A drone's rotor arm swings level on its body, and this part joins the arm tube to the fork it swings in. Datum: arm axis, x outward, z up.
- Fork: gap z ±13, 36 wide, from a bulkhead at x = -21 to x = 16.
- Pivot: vertical at (8, -10), in a bronze sleeve 11.04 in diameter and 26 long. A spring clamps the sleeve's ends between the fork's cheeks.
- The arm folds 90° clockwise, seen from above.
- A fixed 6 mm lock pin drops from above at (8, 10) and must hold both end positions. A 4 mm stop dog rises from below at the same place.
- Arm tube: 25 outside, 23.4 bore, starting at x = 25; an M3 screw enters at x = 35 from +y.
- Wires run through in every position; their plugs need a 19 mm passage in the tube.
- Load: 82 N upward at x = 499, with 2.2 N m about the vertical.
- Outdoors and wet; 320 a year.

Wires must cross a joint that also carries 82 x 0.491 = 40 N m. I split the tongue into two leaves with a 17.5 mm slot between them. Each leaf is 4.1 mm thick and rounded at 28 mm about the pivot, so it clears the bulkhead by 1 mm as it swings.

The leaves' middles are 21.6 mm apart, so each presses on the sleeve with 1.9 kN, or about 41 MPa. The tongue is 25.7 mm high, so the spring clamps the sleeve and not the leaves.

The upper leaf has two 6.03 mm eyes, 90° apart at 20 mm from the pivot. The lower has an arc slot for the dog.

The spigot is 23.2 mm, for a thin glue line over 50 mm. Its 19.5 mm bore passes the plugs and leaves 63 MPa at the root. It opens to 21 mm over the last 28 mm, where the tube has taken over the moment. The part is 6061 bar, with the spigot turned and the leaves milled.

The model, in build123d:

```python
"""Arm knuckle."""

from build123d import *

SUB, ADD = Mode.SUBTRACT, Mode.ADD


def span(size, middle=0):
    return middle - size / 2, middle + size / 2


FOLD = 90
ROOT_SIDE = 36
FORK_BACK = 21
TONGUE = 25.7
WIRE_SLOT = 17.5
SLOT_END = 21
KNUCKLE = 25
PIN_X = 8
PIN_Y = 10
PIVOT, QUADRANT = (PIN_X, -PIN_Y), ROOT_SIDE / 2 + PIN_Y
PIVOT_SLEEVE = 11
LOCK_EYE = 6.03
LOCK_EYES = [(PIN_X, PIN_Y), (PIN_X - 2 * PIN_Y, -PIN_Y)]  # spread and folded
STOP_SLOT = 4.2
TUBE_D = 25
TUBE_WALL = 0.8
TUBE_SCREW = 10
SPIGOT_D, SPIGOT_BORE, GRIP = TUBE_D - 2 * TUBE_WALL - 0.2, 19.5, 50  # the bore passes the arm's plugs
SPIGOT_MOUTH, MOUTH_DEPTH = 21, 28  # the wall is thinner where the tube has taken over the moment


def rod(d, a, b, mode=ADD):
    """A round boss or hole from a to b."""
    way = Vector(b) - Vector(a)
    add(Solid.make_cylinder(d / 2, way.length, Plane(origin=a, z_dir=way)), mode=mode)


def holes(d, points, z0, z1, mode=SUB):
    for x, y in points:
        rod(d, (x, y, z0), (x, y, z1), mode)


def block(xs, ys, zs, mode=ADD, r=0):
    """A pad or pocket between three pairs of faces, with upright corners of radius r."""
    solid = Solid.make_box(xs[1] - xs[0], ys[1] - ys[0], zs[1] - zs[0], Plane((xs[0], ys[0], zs[0])))
    add(solid.fillet(r, solid.edges().filter_by(Axis.Z)) if r else solid, mode=mode)


def outline(points):
    """A sketch through corners (x, y) or (x, y, radius)."""
    with BuildSketch() as sketch:
        plain = [p[:2] for p in points]
        turning = sum(a[0] * b[1] - a[1] * b[0] for a, b in zip(plain, plain[1:] + plain[:1]))
        Polygon(*(plain if turning > 0 else plain[::-1]), align=None)
        for x, y, r in (p for p in points if len(p) > 2):
            fillet(sketch.vertices().sort_by_distance((x, y, 0))[0], r)
    return sketch.sketch


def spun(profile, mode=ADD, place=Location()):
    """A half section (radius, z), revolved about z."""
    plane = Plane(place)
    revolve(place * (Plane.XZ * outline(profile)), Axis(plane.origin, plane.z_dir), mode=mode)


def knuckle_plan():
    h = ROOT_SIDE / 2
    with BuildSketch() as plan:
        with Locations(PIVOT):
            Circle(QUADRANT)
        add(outline([(-FORK_BACK, -h), (PIN_X, -h), (PIN_X, h), (-FORK_BACK, h)]), mode=Mode.INTERSECT)
        add(outline([(PIN_X, -h), (KNUCKLE, -h, 3), (KNUCKLE, h, 3), (PIN_X, h)]))
    return plan.sketch


def stop_slot():
    with BuildSketch() as slot:
        with BuildLine(mode=Mode.PRIVATE):
            track = CenterArc(PIVOT, 2 * PIN_Y, 90, FOLD)
        SlotArc(track, STOP_SLOT)
    return slot.sketch


end, r = KNUCKLE + GRIP, SPIGOT_D / 2
with BuildPart() as knuckle:
    extrude(knuckle_plan(), TONGUE / 2, both=True)
    block((-FORK_BACK, SLOT_END), span(ROOT_SIDE), span(WIRE_SLOT), SUB)
    spun([(0, KNUCKLE), (r, KNUCKLE), (r, end - 0.8), (r - 0.8, end), (0, end)], place=Rot(0, 90, 0))
    rod(SPIGOT_BORE, (SLOT_END - 4, 0, 0), (end, 0, 0), SUB)
    rod(SPIGOT_MOUTH, (end - MOUTH_DEPTH, 0, 0), (end, 0, 0), SUB)
    holes(PIVOT_SLEEVE, [PIVOT], -TONGUE, TONGUE)
    holes(LOCK_EYE, LOCK_EYES, 0, TONGUE)
    extrude(stop_slot(), TONGUE, dir=(0, 0, -1), mode=SUB)
    rod(3, (KNUCKLE + TUBE_SCREW, 0, 0), (KNUCKLE + TUBE_SCREW, r, 0), SUB)

result = knuckle.part
```
